- Two of these hang side by side from a plate on a robot's flange and carry the user's tools. Users must be able to add and shift fittings without drilling.
- Datum: the flange's axis, with distances measured along the part.
- The plate holds it with four M8 screws, at 150 mm above and below the datum, in two rows 38 mm apart.
- A side plate is fixed to its outer face with M8 screws, also in two rows 38 mm apart, the lowest 638 mm below the datum. Another plate is held to the face nearest the flange by two M8 screws, 565 and 635 mm below.
- Load: half of a 185 kg tool, 900 N, taken at the lower end and from any side; twice that when the robot accelerates.
- Its own weight counts against the robot's payload.
- Weld spatter and coolant.
- 2,000 a year.

Fittings that move without drilling call for slots along the whole length. That is a catalogue profile, so the part is only sawn to length and its ends are chamfered 0.5 mm.

The profile is 76 mm square. Each face has two T-slots for M8 nuts, 38 mm apart, which match the screw rows. With its hollow core it weighs about 5 kg in 6063 aluminium; a steel beam of the same section would weigh three times as much.

The length of 900 mm spans the 788 mm between the outermost screws, with 90 mm spare at the top and 22 mm at the bottom. The lower end hangs 510 mm below the plate's last screws. There, 900 N bends the beam with 460 N m, or about 13 MPa, and moves its end by some 0.4 mm. Doubling the load for acceleration still leaves a wide margin.

The part in build123d (millimetres):

```python
"""Beam. Z runs up from its lower end; the flange's axis, the datum, is level with z = 660."""

from math import acos, pi, sin, tan
from build123d import *

EDGE_BREAK, FINGER = 0.5, 8  # chamfer on the cut edges of pieces too large to tumble, and the smallest opening that gets it


def level(z):
    return Plane.XY.offset(z)


def outline(corners):
    """A face through corners (x, y) or (x, y, radius)."""
    turns = []
    for a, b, c in zip([corners[-1], *corners], corners, [*corners[1:], corners[0]]):
        p = Vector(*b[:2])
        u, v = (Vector(*a[:2]) - p).normalized(), (Vector(*c[:2]) - p).normalized()
        half = acos(u.dot(v)) / 2
        turns.append([p + u * (b[2] / tan(half)), p + (u + v).normalized() * (b[2] / sin(half) - b[2]), p + v * (b[2] / tan(half))] if len(b) > 2 else [p])
    return closed(turns)


def closed(turns):
    edges = []
    for turn, following in zip(turns, [*turns[1:], turns[0]]):
        edges += [Edge.make_three_point_arc(*turn)] if len(turn) > 1 else []
        edges.append(Edge.make_line(turn[-1], following[0]))
    return Face(Wire(edges))


def slab(face, plane, depth, mode=Mode.ADD, edge=0, taper=0, ends=(-1,)):
    """Extrudes a sketch from a plane; edge rounds its far end (or the ends given)."""
    plane = plane if isinstance(plane, Plane) else Plane(plane)
    with BuildPart(mode=Mode.PRIVATE) as feature:
        extrude(face if face.normal_at().Z * depth > 0 else -face, abs(depth), taper=taper)
        if edge:
            rims = feature.edges().group_by(Axis((0, 0, 0), (0, 0, depth)))
            fillet([e for k in ends for e in rims[k]], edge)
    add(plane * feature.part, mode=mode)


def open_edges(face):
    return [wire for wire in face.wires() if wire.length > pi * FINGER]


def break_edges(piece):
    """Chamfers the outline and the openings on both faces of a plate, or on both ends of a profile."""
    faces = piece.faces().sort_by(Axis.Z)
    chamfer([edge for face in (faces[0], faces[-1]) for wire in open_edges(face) for edge in wire.edges()], EDGE_BREAK)


BEAM = 76
BEAM_LONG = 900
SLOT_OFFSET = 19
T_SLOT = [(0, 4.1), (3.5, 4.1), (3.5, 9.5), (7.5, 9.5), (13, 4.5)]  # depth, half width


def beam_section():
    """The profile's outline with its eight T-slots, and its hollows."""
    half = BEAM / 2
    slot = [(half - depth, -wide) for depth, wide in T_SLOT] + [(half - depth, wide) for depth, wide in T_SLOT[::-1]]
    one_side = [(half, 2 - half), *[(x, y + s) for s in (-SLOT_OFFSET, SLOT_OFFSET) for x, y in slot], (half, half - 2)]
    core = [(14, -14), (22, -10), (29, -5), (34, -5), (34, 5), (29, 5), (22, 10)]
    quarters = lambda points: [p for k in range(4) for p in [((x, y), (-y, x), (-x, -y), (y, -x))[k] for x, y in points]]
    return quarters(one_side), [quarters(core)]


outside, hollows = beam_section()
with BuildPart() as beam:
    slab(outline(outside), level(0), BEAM_LONG)
    slab(outline(hollows[0]), level(0), BEAM_LONG, Mode.SUBTRACT)
    break_edges(beam)

result = beam.part
```
